At each corner of a painted sheet-steel deck, the gap between two skirts has to be closed with a smooth upright curve. Taking the corner's vertical axis as datum, the top sheet has an outside radius of 54 mm and its underside lies 81 mm above the end skirt's lower edge. The end skirt stops 2 mm short of the axis and the side skirt 51 mm short of it. The side skirt reaches only 28 mm below that underside; the rest of the side is closed by a hatch, flush with the skirt and ending in line with it, which must pull off by hand. Seen from outside, the longer gap is on the left at two corners and on the right at the other two. It must stand a knock from a trolley. 1,200 are used a year.

The piece carries no load but is seen and knocked, so it is 2 mm S235 that can be welded to the deck and painted with it.

A laser-cut strip 81 mm high is rolled to an inside radius of 52 mm, so its outside follows the deck's 54 mm. Past the curve, one leg runs straight for 50.5 mm and the other for 1.5 mm, which leaves 0.5 mm to each skirt for the weld. On the side the weld stops at the skirt's lower edge, 28 mm down; below it the 0.5 mm stays open, so that the hatch comes off. The flat length is about 50.5 + 83 + 1.5 = 135 mm.

The legs differ, so the corners come in two hands. The strip has no holes and square upper and lower edges, so turning it upside down makes the other hand. One blank and one rolling setup serve all four corners.

The model, in FreeCAD:

```python
"""Deck corner."""

import math

import FreeCAD as App
import Part
from FreeCAD import Vector

THIN = 2
CORNER_X, CORNER_Y = 285, 313
DECK_R = 54
DECK_Z = 325
DECK_TOP = 408
DECK_SEAM_Y = 262
DECK_SEAM_X = 283
DECK_GAP = 0.5
BEAM_TOP = DECK_TOP - THIN

end_x = DECK_SEAM_X + DECK_GAP - CORNER_X
end_y = DECK_SEAM_Y + DECK_GAP - CORNER_Y
inner_r = DECK_R - THIN
diagonal = math.sqrt(0.5)

# Both bends are centred on the origin
section = Part.Wire([
    Part.LineSegment(Vector(DECK_R, end_y, 0), Vector(DECK_R, 0, 0)).toShape(),
    Part.Arc(Vector(DECK_R, 0, 0), Vector(DECK_R * diagonal, DECK_R * diagonal, 0), Vector(0, DECK_R, 0)).toShape(),
    Part.LineSegment(Vector(0, DECK_R, 0), Vector(end_x, DECK_R, 0)).toShape(),
    Part.LineSegment(Vector(end_x, DECK_R, 0), Vector(end_x, inner_r, 0)).toShape(),
    Part.LineSegment(Vector(end_x, inner_r, 0), Vector(0, inner_r, 0)).toShape(),
    Part.Arc(Vector(0, inner_r, 0), Vector(inner_r * diagonal, inner_r * diagonal, 0), Vector(inner_r, 0, 0)).toShape(),
    Part.LineSegment(Vector(inner_r, 0, 0), Vector(inner_r, end_y, 0)).toShape(),
    Part.LineSegment(Vector(inner_r, end_y, 0), Vector(DECK_R, end_y, 0)).toShape(),
])
corner = Part.Face(section).extrude(Vector(0, 0, BEAM_TOP - DECK_Z))

result = corner
Part.show(result)
```
